Lower body of a small indoor tracked robot; it carries everything else. 40 a year. Datum: front axle at mid-width; x left, y rearward, z up, in mm.
- Front axle: 22x7 bearing each side, outer faces x ±55.
- Drive axles, y 139.7: 19x5 bearings, outer faces x ±58; gearmotors inside against x ±51.5, underside z -16, bush 10, M3 at y 114.7 and 147.7, z ±9. The same screws clamp an axle housing to the outside of each wall, centred by the bearing.
- Pinion bearing 22x7, y 27.5, outer face x -55; its bracket's M3 screws at y 35.5, z ±13.5. The bracket carries the flipper gearbox: x -26 to -1, y 13 to 59, underside z -16.
- M5 roller screws, seats x ±60.5: y 52.3 and 87.3, z 13.4; y 69.8, z -13.4.
- Clutch gear, 40x6, x -42.5 to -36.5: needs a rest until its shaft enters.
- Battery 41x41x68 at the rear, its protection board 3.4 proud on the left above z -15; control board's holes 36x52 about (23.5, 38), underside z -18.
- Lid on z 19, M3 at (±25, -14), rear hooked. Front cover ahead of y -27.5, with a foot back to y -9, underside z -19, M3 at (±12, -14).
- Ground z -45.1, 15 clear. Each wheel: 150 N upward. Lower rollers: 40 N upward each. Lid: 100 N down. Front cover: 100 N rearward.

One open box keeps all the axles in one piece. At 40 a year I print it in PETG, floor down. The bearing seats then lie on their sides and come out oval, so they are sized on the mill, 0.08 mm under the bearing.

The side walls are 3.5 mm and the floor 3 mm, its underside at z -25.4, which leaves 19.7 mm to the ground. The 7 mm front bearings are deeper than the wall, so each has a 28 mm boss inside, with a block under it down to the floor. The roller seats stand on cones that widen toward the wall, because the screws pull well outside it.

Ribs under the gearboxes catch them in a fall. A saddle of 20.5 mm radius holds the clutch gear until the shaft is in. A low fence locates the battery. Two 10 mm claws hook the lid's rear corners, so only its front needs screws.

The part in build123d (millimetres):

```python
"""Tub."""

from math import pi
from build123d import *

PITCH = 13.3  # as fitted; the belts are urethane rubber of 95 Shore A, pressed in a mould since the shop prints nothing soft
MAIN_CLEATS = 37
WHEEL_TEETH = 16
TIP_TEETH = 12
BAND = 1.4  # thickness, about the pitch line
LUG_H = 6
WHEEL_R, TIP_R = (teeth * PITCH / (2 * pi) for teeth in (WHEEL_TEETH, TIP_TEETH))  # pitch radii
WHEELBASE = (MAIN_CLEATS - WHEEL_TEETH) * PITCH / 2
BODY_X, WALL = 55, 3.5  # half width
INNER_X = BODY_X - WALL
TOP_Z, RIM_Z = 24.4, 19  # top of the lid, top of the tub
BOTTOM_Z, FLOOR = -25.4, 3
FLOOR_Z = BOTTOM_Z + FLOOR
FRONT_Y = -27.5  # the tub's front end
NOSE_R = 36
SILL_Y = -9  # rear edge of the sill under the front cover
REAR_Y, TAIL_Y = 168, 170.5  # inside of the rear wall, and its outer edges
LID_Y1 = 161
CLAW_W = 10
LID_SCREWS = [(-25, -14), (25, -14)]
COVER_SCREWS = [(-12, -14), (12, -14)]
PLAY = 0.2
PRESS = 0.08
LEAD_IN = 0.5
INSERT_D, CLOSE_M3, CLEAR_M3, SINK_M3 = 4, 3.2, 3.4, 6.72
ROLLER_R = 14
ROLLER_X = 61
ROLLER_Z = WHEEL_R - BAND / 2 - LUG_H - ROLLER_R + 0.2  # presses lightly on the lugs
ROLLER_SPREAD = 17.5
ROLLERS = [(WHEELBASE / 2 + k * ROLLER_SPREAD, ROLLER_Z) for k in (-1, 1)]  # y and z, under the top run
ROLLERS += [(WHEELBASE / 2, -ROLLER_Z)]  # backs the ground run
SHIM = 0.5
STUB_X = ROLLER_X - SHIM
B608 = (8, 22, 7, 12.5)
B6800 = (10, 19, 5, 12.9)
SHOULDER_X, SEAT_LIP = BODY_X - B608[2], 1.5
MODULE = 1
GEAR_TEETH = 38
PINION_TEETH = 17
CLUTCH_NOSE = 2
CLUTCH_FLANGE = 2.5
LINING = 1
GEAR_W = 6
LINING_Z = CLUTCH_NOSE + CLUTCH_FLANGE  # from the wall's bearing inward
GEAR_Z = LINING_Z + LINING
PINION_Y = MODULE * (GEAR_TEETH + PINION_TEETH) / 2
GEAR_D, PINION_D = (MODULE * (teeth + 2) for teeth in (GEAR_TEETH, PINION_TEETH))
PILOT_SEAT, PILOT_RELIEF_D, PILOT_RELIEF = 2, 16.5, 0.3  # the drive hub's inner bearing stands half in the wall, and centres the housing
MOTOR_W = 32
MOTOR_H = 25
MOTOR_BUSH_D = 10
MOTOR_HOLES, BUSH_HOLE = [(x, y) for x in (-25, 8) for y in (-9, 9)], MOTOR_BUSH_D + 0.05
FLIPPER_MOTOR_X = 26  # its mounting face, on the right side
BRACKET_SCREWS = [(8, z) for z in (-13.5, 13.5)]  # from the pinion's axis
CELL_L = 65
FRAME_W = 41
FRAME_LIP = 1.2
END_SHEET = 0.5
SLEEVE = 0.15
PACK_END = FRAME_LIP + END_SHEET
PACK_Y1 = REAR_Y - PLAY - PACK_END
PACK_Y0 = PACK_Y1 - CELL_L
BOARD_AT = (23.5, 38)
BOARD_Z = -18
BOARD_HOLES = [(x, y) for x in (-18, 18) for y in (-26, 26)]
MIN = (Align.CENTER, Align.CENTER, Align.MIN)
MAX = (Align.CENTER, Align.CENTER, Align.MAX)


def outline(points, plane=Plane.XY):
    with BuildSketch(plane) as sketch:
        with BuildLine():
            Polyline(*points, close=True)
        make_face()
    return sketch.sketch


def across(points, x0, x1, mode=Mode.ADD):
    """Extrudes an outline of (y, z) from x0 to x1."""
    extrude(outline(points, Plane.YZ.offset(x0)), x1 - x0, dir=(1, 0, 0), mode=mode)


def block(xs, ys, zs, mode=Mode.ADD):
    with Locations([tuple(sum(span) / 2 for span in (xs, ys, zs))]):
        Box(*(abs(b - a) for a, b in (xs, ys, zs)), mode=mode)


def bore(d, depth, mouth=LEAD_IN):
    """A hole that goes down from each active location, with a chamfer or countersink at its mouth."""
    Cylinder(d / 2, depth, align=MAX, mode=Mode.SUBTRACT)
    Cone(d / 2, d / 2 + mouth, mouth, align=MAX, mode=Mode.SUBTRACT)


def sunk_m3(depth):
    """Clearance hole and seat for an ISO 10642 M3 screw."""
    bore(CLEAR_M3, depth, (SINK_M3 - CLEAR_M3) / 2)


def sideways(side, x, y=0, z=0, turn=0):
    """A place whose z points out of one side (-1 right, 1 left) and whose x points to the rear, then turned about +x."""
    return Pos(side * x, y, z) * Rot(turn, 0, 0) * Location(Plane((0, 0, 0), x_dir=(0, 1, 0), z_dir=(side, 0, 0)))


def downward(x, y, z):
    return Pos(x, y, z) * Rot(180, 0, 0)


chin = FRONT_Y - RIM_Z - BOTTOM_Z
with BuildSketch(Plane.YZ.offset(GEAR_Z - SHOULDER_X)) as cradle:  # holds the gear until its shaft is in
    with Locations((0, FLOOR_Z)):
        Rectangle(22, 6, align=(Align.CENTER, Align.MIN))
    Circle(GEAR_D / 2 + LEAD_IN, mode=Mode.SUBTRACT)
with BuildPart() as tub:
    with BuildSketch(Plane.YZ):
        with BuildLine():
            Polyline((TAIL_Y, RIM_Z), (FRONT_Y, RIM_Z), (FRONT_Y, -RIM_Z), (chin, BOTTOM_Z), (TAIL_Y, BOTTOM_Z))
            ThreePointArc((TAIL_Y, BOTTOM_Z), (WHEELBASE + NOSE_R, (RIM_Z + BOTTOM_Z) / 2), (TAIL_Y, RIM_Z))
        make_face()
    extrude(amount=BODY_X, both=True)
    across([(FRONT_Y, RIM_Z), (FRONT_Y, -RIM_Z), (SILL_Y, -RIM_Z), (SILL_Y, FLOOR_Z), (REAR_Y, FLOOR_Z), (REAR_Y, RIM_Z)], -INNER_X, INNER_X, Mode.SUBTRACT)
    for side in (-1, 1):
        across([(LID_Y1 + PLAY, TOP_Z), (LID_Y1 + 4, TOP_Z), (TAIL_Y, RIM_Z), (REAR_Y, RIM_Z)], side * (BODY_X - CLAW_W), side * BODY_X)  # claw over the lid
        with Locations(sideways(side, INNER_X)):  # boss of the shaft's bearing
            Cylinder(B608[1] / 2 + 3, INNER_X - SHOULDER_X + SEAT_LIP, align=MAX)
        block((side * (SHOULDER_X - SEAT_LIP), side * INNER_X), (-10, 10), (FLOOR_Z, 0))
        with Locations(sideways(side, BODY_X)):
            bore(B608[1] - PRESS, B608[2])
            bore(B608[1] - 3, 10)
        for y, z in ROLLERS:  # stubs of the rollers
            with Locations(sideways(side, BODY_X, y, z)):
                Cone(7 + STUB_X - BODY_X, 7, STUB_X - BODY_X, align=MIN)
            with Locations(sideways(side, STUB_X, y, z)):
                bore(6, STUB_X - INNER_X, 0.3)
        for zs in ((RIM_Z, RIM_Z + 10), (BOTTOM_Z - 10, BOTTOM_Z)):  # flush with rim and belly
            block((side * BODY_X, side * ROLLER_X), (0, WHEELBASE), zs, Mode.SUBTRACT)
        with Locations(sideways(side, BODY_X, WHEELBASE)):  # drive hub's inner bearing, in line with the gearbox's bush
            bore(B6800[1] - PRESS, PILOT_SEAT, 0.3)
            Cylinder(PILOT_RELIEF_D / 2, PILOT_SEAT + PILOT_RELIEF, align=MAX, mode=Mode.SUBTRACT)
            with Locations(*MOTOR_HOLES):
                Cylinder(CLOSE_M3 / 2, WALL, align=MAX, mode=Mode.SUBTRACT)
        with Locations(sideways(-side, -INNER_X, WHEELBASE)):
            bore(BUSH_HOLE, WALL, 0.2)
        for y, _ in MOTOR_HOLES[::2]:  # ribs that back the gearbox in a fall
            block((side * (INNER_X - MOTOR_H), side * INNER_X), (WHEELBASE + y - 1.2, WHEELBASE + y + 1.2), (FLOOR_Z, -MOTOR_W / 2 - PLAY))
        stop = [(side * INNER_X, RIM_Z), (side * (INNER_X - 2.6), RIM_Z), (side * (INNER_X - 2.6), 11), (side * INNER_X, 8)]
        extrude(outline(stop, Plane.XZ.offset(-FRONT_Y - PLAY)), 5, dir=(0, 1, 0))  # backs the front cover in a knock
    with Locations(sideways(-1, BODY_X, PINION_Y)):  # the pinion's bearing, which also centres the motor bracket
        bore(B608[1] - PRESS, WALL)
        with Locations(*BRACKET_SCREWS):
            bore(CLEAR_M3, WALL, 0.3)
    for y, _ in MOTOR_HOLES[::2]:  # ribs under the flipper gearbox
        block((9 - FLIPPER_MOTOR_X, MOTOR_H - FLIPPER_MOTOR_X), (PINION_Y - y - 1.2, PINION_Y - y + 1.2), (FLOOR_Z, -MOTOR_W / 2 - PLAY))
    extrude(cradle.sketch, GEAR_W + 2, dir=(1, 0, 0))
    well_x, well_y = FRAME_W / 2 + SLEEVE + PLAY, PACK_Y0 - PACK_END - PLAY  # well of the battery
    block((-well_x - 2, well_x + 2), (well_y - 2, REAR_Y), (FLOOR_Z, FLOOR_Z + 6))
    block((-well_x, well_x), (well_y, REAR_Y), (FLOOR_Z, FLOOR_Z + 6), Mode.SUBTRACT)
    for x, y in LID_SCREWS:  # pillars under the lid
        with Locations((x, y, -RIM_Z)):
            Cylinder(4.5, 2 * RIM_Z, align=MIN)
        across([(y, FLOOR_Z), (y + 14, FLOOR_Z), (y + 4, RIM_Z - 6), (y, RIM_Z - 6)], x - 1.2, x + 1.2)
        with Locations((x, y, RIM_Z)):
            bore(INSERT_D, 7.5, 0.3)
    with Locations((*BOARD_AT, BOARD_Z)), Locations(*BOARD_HOLES):  # bosses of the control board
        Cylinder(4, BOARD_Z - FLOOR_Z, align=MAX)
        bore(INSERT_D, 6, 0.3)
    with Locations(*[downward(x, y, BOTTOM_Z) for x, y in COVER_SCREWS]):
        sunk_m3(-RIM_Z - BOTTOM_Z)

result = tub.part
```
